Twelve coils of a servo motor must be linked into three phases behind the winding, close to a spinning brake disc. Datum: the rear rim of the winding's end plate; z rearward, angles from x, mm.
- Rim: 128.6 across, wall 1.4, with notches 5.2 wide and 3.3 deep at 45°, 135° and 255°, and a like one at 0° for the sensor's leads.
- Coil ends, wire 1.5 across, rise 4° either side of the teeth at 60° (U), 90° (V), 120° (W) and every 90° from each.
- Each phase: its four coils in series, from the tooth named round by rising angle; the last ends meet in a star point on the ring at 50°.
- Brake disc: 100 across, z 10 to 15, up to 6000 rpm.
- Brake's fixed body: 100 across, from z 15.3 rearward; its leads, 1.3 across, leave it at z 24.
- Phase socket, 10.8 square: back at y 53.4, centre at x −13.5, z 11.
- Sensor socket: back at x 65.3, y 0, z 4.5 to 11.5; the leads from its plug, 1.5 across, run rearward along the housing's wall.
- Room: 130.5 across at the surrounding bosses.
- 600 V between phases, 130 °C, resin bath.
- 20,000 a year.

Links of three phases may not touch, so each gets its own circular groove, at radii of 61.8, 58.1 and 54.4 mm. The grooves are 2.3 mm wide for the 1.5 mm wire, with walls of about 1.3 mm between them. Four windows in each floor let the coil ends up directly into their own groove.

The inner wall rises to 17.5 mm as a collar. With a bore of 102.6 mm it clears the brake disc by 1.3 mm all round and stands 2.5 mm past it, which leaves a gap of 1.5 mm to the brake's body. The phase leads, 2 mm and more across, can't get through that to the disc, but the brake's own leads of 1.3 mm can: they must be fixed behind the collar, without slack. The leads from the sensor's plug, 1.5 mm across, are no thicker than the gap and may slip in too: they must be drawn tight along the housing's wall and held there. Two ribs on the collar carry the phase socket, and a tab outside the grooves carries the sensor's. The ribs block W's groove at 100° and 109°, where no wire has to pass: W's chain of coils is open between 30° and 120°.

Three pegs drop into three of the rim's four notches; their uneven spacing allows one position only.

PPS-GF40 keeps its shape in heat and resin. Everything opens along z, so a plain two-plate mould with slight draft makes it.

The part in CadQuery (millimetres):

```python
"""Connection ring."""

import math
import cadquery as cq

BOSS_DRAFT = 3
LEAD_IN = 0.5
POWER = dict(x=-13.5)
FORMER_D = 129
FORMER_WALL = 1.8
RING_FLOOR, RING_H, GROOVE_RADII, LINK_GROOVE, TAIL_ANGLE, RING_DRAFT = 1.8, 5.6, (61.8, 58.1, 54.4), 2.3, 4, 0.6  # U, V, W
GUARD_BORE, GUARD_H, RING_PEGS, PEG_W, PEG_H = 102.6, 17.5, (45, 135, 255), 5, 3
PHASE_SEAT, SENSOR_SEAT, SENSOR_SEAT_H = 53.4, 65.3, 11.5  # the faces for the two sockets, from the axis
FIRST_TEETH = (60, 90, 120)  # of U, V and W


def slope(length, degrees):
    return length * math.tan(math.radians(degrees))


def plan(x0, x1, y0, y1, plane="XY"):
    return cq.Workplane(plane).moveTo((x0 + x1) / 2, (y0 + y1) / 2).rect(x1 - x0, y1 - y0)


def make_connection_ring():
    """z = 0 lies on the former's rim."""
    r, bore, half, lean = FORMER_D / 2, GUARD_BORE / 2, LINK_GROOVE / 2, slope(GUARD_H, RING_DRAFT)
    guard, wall_lean = GROOVE_RADII[-1] - half, slope(RING_H - RING_FLOOR, 1)
    grooves = [p for g in GROOVE_RADII for p in ((g + half + wall_lean, RING_H), (g + half, RING_FLOOR), (g - half, RING_FLOOR), (g - half - wall_lean, RING_H))]
    carrier = (
        cq.Workplane("XZ")
        .polyline([(bore, 0), (r, 0), (r - wall_lean, RING_H), *grooves[:-1], (guard - lean, GUARD_H), (bore + lean + LEAD_IN, GUARD_H), (bore + lean, GUARD_H - LEAD_IN)])
        .close()
        .revolve(360, (0, 0, 0), (0, 1, 0))
    )
    # Both ends of each coil come up through a window in the groove of its phase
    for first, g in zip(FIRST_TEETH, GROOVE_RADII):
        window = plan(g - half, g + half, 0, RING_FLOOR, "XZ").revolve(5 * TAIL_ANGLE, (0, 0, 0), (0, 1, 0))
        for k in range(4):
            carrier = carrier.cut(window.rotate((0, 0, 0), (0, 0, 1), first + 90 * k - 2.5 * TAIL_ANGLE))
    # Two ribs carry the phase socket; a tab carries the sensor's socket and screens it from the grooves
    for x in (POWER["x"] - 4, POWER["x"] + 4):
        rib = plan(x - 1, x + 1, math.sqrt((bore + 1) ** 2 - x * x), PHASE_SEAT)
        carrier = carrier.union(rib.extrude(GUARD_H - 1, taper=RING_DRAFT))
    tab = plan(GROOVE_RADII[0] + half + 0.2, SENSOR_SEAT, -4.5, 4.5)
    carrier = carrier.union(tab.extrude(SENSOR_SEAT_H, taper=RING_DRAFT))
    # The pegs point down, so their plane faces -z
    peg = plan(-PEG_W / 2, PEG_W / 2, r - FORMER_WALL, r - 0.1, "YX").extrude(PEG_H, taper=BOSS_DRAFT)
    for angle in RING_PEGS:
        carrier = carrier.union(peg.rotate((0, 0, 0), (0, 0, 1), angle))
    return carrier


result = make_connection_ring()
```
